- Nose ring of a small quadcopter; it carries the fixed camera and a black cover disc.
- Datum: outer face of the nose wall, on the camera's axis, with z forward.
- The wall is 0.8 mm thick at the split and below, and thickens above it to 1.3 mm at the top of the opening. Its outline is 22.4 mm across. Its opening is 10.8 mm high where it can bear, and 10.8 mm wide at top and bottom, drafted to 11.0 mm at the middle. It is split along the horizontal middle between two shells that close vertically.
- Camera: 8 x 8 mm body, 4.4 mm deep, inserted from behind; its lens barrel is 6.2 mm across.
- Disc: 17.6 mm across, 0.25 mm thick, with a lens hole.
- It must not rattle or let the picture shake.
- Worst load: a nose-first fall of the 35 g craft from 1.5 m, 0.5 J.
- Glossy red; 200,000 a year; no screws in view.

To hold the camera still without screws, the shells have to clamp the bezel as they close. A 10.5 mm square neck passes through the opening. Eight small beads on it are squeezed, which takes out the play: the four above and below by 0.1 mm each, and the four at the sides, where the opening is drafted, by 0.07 mm.

Two lugs reach about 1.1 mm sideways behind the wall. Their ridges stand 0.7 mm behind its outer face, against a 0.8 mm wall, so they wedge and pull the rim onto the nose.

The neck's 8.3 mm pocket takes the camera with 0.15 mm of play a side, so the camera is glued in. The disc is glued into a 0.45 mm recess and hides the floor's windows. Through two of them the mould forms the lugs' faces, so the tool needs no slides. The material is ABS, which takes a glossy red lacquer, with a floor of 1.05 mm.

The part in CadQuery (millimetres):

```python
"""Bezel."""

import math
import cadquery as cq

WALL = 0.8  # shells and battery case are PP: ABS fills only from 0.9, and would be too heavy
PLATED_WALL = 1.05  # the red pieces are ABS, which needs more
DRAFT = 1.0
PLAY = 0.15  # a side, where one moulding sits in another
GRIP = 0.2  # interference on the beads, lands and barbs of a press fit: twice what a moulding strays
NOSE_R = 11.2
BEZEL_H = 2.9
BEZEL_FRONT_R = 9.7
DISC_D = 17.6
DISC_SEAT = 2.45
LENS_D = 6.2
BEZEL_FLOOR = DISC_SEAT - PLATED_WALL
BEZEL_WINDOW, BEZEL_WINDOW_R = (2.2, 6.4), 6.7  # four, under the disc
NECK_W, NECK_END, LUG_W, LUG_OUT, LUG_FACE = 10.5, -2.2, 4, 6.6, -1.15
NECK_BEAD_D, NECK_BEAD_PITCH = 0.8, 7.2  # two crush beads on each side of the neck
CAMERA_W = 8


def tan(degrees):
    return math.tan(math.radians(degrees))


def post(at, d, z0, z1, draft=DRAFT * 0.75):
    """A round boss or core pin: d across at its free end z0, thicker toward z1."""
    height = abs(z1 - z0)
    return cq.Workplane(
        obj=cq.Solid.makeCone(
            d / 2,
            d / 2 + height * tan(draft),
            height,
            cq.Vector(at[0], at[1], z0),
            cq.Vector(0, 0, z1 - z0),
        )
    )


def lug_windows():
    """The two windows, under the nose disc, through which the mould forms the bezel's lugs."""
    return (
        cq.Workplane("XY", origin=(0, 0, LUG_FACE))
        .rarray(NECK_W / 2 + LUG_OUT, 1, 2, 1)
        .rect(LUG_OUT - NECK_W / 2 + 0.2, LUG_W + 0.2)
        .extrude(BEZEL_H - LUG_FACE)
    )


bezel = (
    cq.Workplane("XZ")
    .polyline([
        (NOSE_R, 0),
        (BEZEL_FRONT_R, BEZEL_H),
        (DISC_D / 2 + 0.15, BEZEL_H),
        (DISC_D / 2 + 0.1, DISC_SEAT),
        (LENS_D / 2 + 0.1, DISC_SEAT),
        (LENS_D / 2 + 0.1, BEZEL_FLOOR),
        (BEZEL_FRONT_R - 0.45, BEZEL_FLOOR),
        (NOSE_R - 1.25, 0),
    ])
    .close()
    .revolve(360, (0, 0, 0), (0, 1, 0))
    .edges(">Z")
    .edges(cq.selectors.RadiusNthSelector(-1))
    .fillet(0.5)
)

# The neck holds the camera; the shells close on its beads
neck = (
    cq.Workplane("XY", origin=(0, 0, BEZEL_FLOOR))
    .rect(NECK_W, NECK_W)
    .extrude(NECK_END - BEZEL_FLOOR, taper=DRAFT * 0.6)
)
bezel = bezel.union(neck)
bead_x = NECK_W / 2 + PLAY + (GRIP - NECK_BEAD_D) / 2
for s in (1, -1):
    bead = post((bead_x, s * NECK_BEAD_PITCH / 2), NECK_BEAD_D - 0.04, NECK_END, BEZEL_FLOOR)
    for angle in (0, 90, 180, 270):
        bezel = bezel.union(bead.rotate((0, 0, 0), (0, 0, 1), angle))

bezel = bezel.cut(lug_windows())
window = (
    cq.Workplane("XY", origin=(BEZEL_WINDOW_R, 0, BEZEL_FLOOR))
    .rect(*BEZEL_WINDOW)
    .extrude(BEZEL_H)
    .edges("|Z")
    .fillet(0.5)
)
for angle in (0, 90, 180, 270):
    bezel = bezel.cut(window.rotate((0, 0, 0), (0, 0, 1), angle))

# The lugs wedge behind the shells' front wall, and draw the rim onto it
lugs = (
    cq.Workplane("YZ")
    .polyline([
        (-LUG_W / 2, NECK_END),
        (LUG_W / 2, NECK_END),
        (LUG_W / 2, LUG_FACE),
        (0, GRIP / 2 - WALL),
        (-LUG_W / 2, LUG_FACE),
    ])
    .close()
    .extrude(LUG_OUT, both=True)
)
camera = (
    cq.Workplane("XY", origin=(0, 0, NECK_END))
    .rect(CAMERA_W + 2 * PLAY, CAMERA_W + 2 * PLAY)
    .extrude(BEZEL_FLOOR - NECK_END, taper=DRAFT * 0.6)
)

result = bezel.union(lugs).cut(camera)
```
